In the cabinet of a vacuum coater, process gas leaves a manifold on a shelf and goes out through the rear panel. This line joins the two.

- Start: a compression fitting for 6 mm tube, pointing straight up. Its socket is 8 mm deep; the socket's floor is the datum.
- End: a 6 mm union in the rear panel, with its socket facing forward, also 8 mm deep. Its floor is 164 mm above and 234 mm behind the datum, in the same vertical plane. A nut on the panel's inner side holds the union, which draws out to the rear.
- The gas is argon with up to a third of oxygen or nitrogen. The line opens into the chamber, so a leak or dirt in it spoils the film.
- It must hold its shape without clips, and come out for service.
- 40 a year.

The sockets stand at right angles in one plane, so a single 90° bend joins them: 164 mm up, then 234 mm back. A straight slant would enter neither fitting squarely. Plastic hose would bend more easily, but it lets air and moisture through its wall.

The tube is electropolished 316L, 6 mm outside with a 1 mm wall. That wall is stiff enough to stand free over this length and to take the grip of the ferrules, and it leaves a 4 mm bore.

The bend's radius is 18 mm, three times the diameter, which a hand bender makes without flattening the tube. It leaves 146 mm straight at one end and 216 at the other, far more than the 8 mm that each socket needs, so the ferrules grip round, unbent tube.

Cut length is 146 + 216 + π / 2 × 18 = 390 mm. With no weld or elbow in between, the only joints are the two fittings.

The bent tube can't slide out of either socket while the other holds it. To take it out, loosen both fittings, undo the union's panel nut and draw the union back at least 8 mm; the tube then lifts out of the lower socket. It goes in the same way, with the union last.

The part in FreeCAD (millimetres):

```python
"""Mix tube."""

import FreeCAD as App
import Part
from FreeCAD import Vector

PROFILE = 40
FRAME_Y = 330
SHELF_RAIL_Z = 632
SHEET_T = 1.5
SHELF_T = 2
SHELF_TOP = SHELF_RAIL_Z + PROFILE / 2 + SHELF_T
GAS_AT = (166, 160)
GAS_T = 20
GAS_VALVE_Y = -66
GAS_VALVE_PORT = 4.5
GAS_TUBE_D, GAS_BEND, TUBE_SOCKET, FITTING_HIGH = 6, 18, 8, 15
SERVICE_T = 3
LOWER = 845
SERVICE_Y = FRAME_Y - SHEET_T + SERVICE_T
BULKHEAD_IN = 16
CROSS_Y = GAS_VALVE_Y - GAS_VALVE_PORT
GAS_OUTLET = (-66, CROSS_Y)


def gas_riser(start):
    """Rise and reach of the tube from a fitting on the block to its union in the service panel."""
    return LOWER - SHELF_TOP - GAS_T - FITTING_HIGH + TUBE_SOCKET, SERVICE_Y - BULKHEAD_IN + TUBE_SOCKET - GAS_AT[1] - start[1]


def bent_tube(rise, reach):
    outer = Part.Wire(Part.makeCircle(GAS_TUBE_D / 2))
    inner = Part.Wire(Part.makeCircle(GAS_TUBE_D / 2 - 1))
    ring = Part.makeFace([outer, inner], "Part::FaceMakerBullseye")

    straight = rise - GAS_BEND
    centre = Vector(0, GAS_BEND, straight)
    axis = Vector(-1, 0, 0)
    bend_start = ring.translated(Vector(0, 0, straight))
    bend_end = bend_start.rotated(centre, axis, 90)

    riser = ring.extrude(Vector(0, 0, straight))
    bend = bend_start.revolve(centre, axis, 90)
    run = bend_end.extrude(Vector(0, reach - GAS_BEND, 0))
    return riser.multiFuse([bend, run]).removeSplitter()


result = bent_tube(*gas_riser(GAS_OUTLET))
Part.show(result)
```
